A robot hand closes a repair clip round a 12 mm wire. This jaw carries the clip there on the end of a ram, then presses it shut against a fixed jaw.

Datum is the shoulder of the ram's rod, 8 mm across. Beyond it the rod has a tip 4 mm across and 5.5 mm long, with a 2 mm cross hole 3 mm from the shoulder, parallel to the wire. When shut, the wire's axis lies 16 mm from the datum and the jaws meet there. The closed ring should then be squeezed by 1.3 mm, half of it by this jaw.

The clip is an open U of soft aluminium, 8 mm wide and 1.5 mm thick, 6.5 mm inside radius. It is loaded by hand and mustn't fall out in flight. A separate retainer can be made to suit.

Closing takes 2.5 kN; the ram gives 3.5, and 5 at peak. A wall stands 14 mm to one side of the rod's axis. Outdoors. Twelve a year.

The jaw must press hard and live in rain, so I mill it from stainless 420 and harden it to about 50 HRC.

It is a block 21 mm wide and 16 mm high, which leaves 3.5 mm to the wall. The seat has the clip's outer radius of 8 mm, but its centre lies 0.65 mm beyond the jaw's face. That gives this jaw's half of the 1.3 mm squeeze.

A 2 mm wall closes one side of the seat. Its own arch has a radius of 6.25 mm, so it clears the wire and still covers most of the clip's edge. The other side is open for loading. There the block is 7.8 mm deep for an 8 mm clip, so a spring leaf on two M2.5 screws pinches it by 0.2 mm.

The rod's tip sits in a 4 mm hole with a 2 mm pin. The pin only holds the jaw on. The force goes through the shoulder: 5,000 N / 38 mm² = 132 MPa at the ram's peak.

The model, in FreeCAD:

```python
"""Moving crimp jaw."""

import FreeCAD as App
import Part
from FreeCAD import Vector

Y = Vector(0, 1, 0)
Z = Vector(0, 0, 1)
ORIGIN = Vector(0, 0, 0)
SIDES = (1, -1)
WIRE_D = 12
CLIP_STRIP = (8, 1.5)
CLIP_R = WIRE_D / 2 + 0.5
CRIMP = dict(seat=CLIP_R + CLIP_STRIP[1], past=0.65)
DIE = dict(seat=WIRE_D / 2 + 0.25, past=0)
RAM = (21, 16)
ROD_TIP = (4, 6)
RAM_PIN = (2, 8)
CRADLE_WALL = 2
LEAF_PINCH = 0.2
LEAF_SCREWS = [(s * 6.5, 3) for s in SIDES]


def holes(shape, spots, depth, z):
    """Holes (u, v, diameter) through a plate, from the height z along Z."""
    return shape.cut([Part.makeCylinder(d / 2, depth, Vector(u, v, z), Z) for u, v, d in spots])


def ram(tool, z0, z1):
    """A moving jaw's block, its seat, and the hole for the pin through the rod's tip."""
    block = Part.makeBox(RAM[0], RAM[1], z1 - z0, Vector(-RAM[0] / 2, 0, z0))
    corners = [e for e in block.Edges
               if abs(e.CenterOfMass.y) < 1e-4 and abs(e.CenterOfMass.z - (z0 + z1) / 2) < 1e-4]
    block = block.makeFillet(1, corners)
    return holes(block, [(0, RAM[1] + tool["past"], 2 * tool["seat"]), (0, ROD_TIP[1] / 2, RAM_PIN[0])], z1 - z0, z0)


def rod_hole(shape):
    d, depth = ROD_TIP
    shape = shape.cut(Part.makeCylinder(d / 2, depth, ORIGIN, Y))
    return shape.cut(Part.makeCone(d / 2, 0, 0.3 * d, Y * depth, Y))


CRADLE_FACE = CLIP_STRIP[0] / 2 - LEAF_PINCH


def cradle_blank():
    wall = -CLIP_STRIP[0] / 2 - CRADLE_WALL
    blank = ram(CRIMP, -CLIP_STRIP[0] / 2, CRADLE_FACE)
    blank = blank.fuse(ram(DIE, wall, -CLIP_STRIP[0] / 2)).removeSplitter()
    return holes(blank, [(u, v, 2.5) for u, v in LEAF_SCREWS], CLIP_STRIP[0] + CRADLE_WALL, wall)


def make_moving_crimp_jaw():
    """A cradle: the clip lies in its pocket, pinched between the wall and the leaf spring"""
    return rod_hole(cradle_blank()).removeSplitter()


result = make_moving_crimp_jaw()
Part.show(result)
```
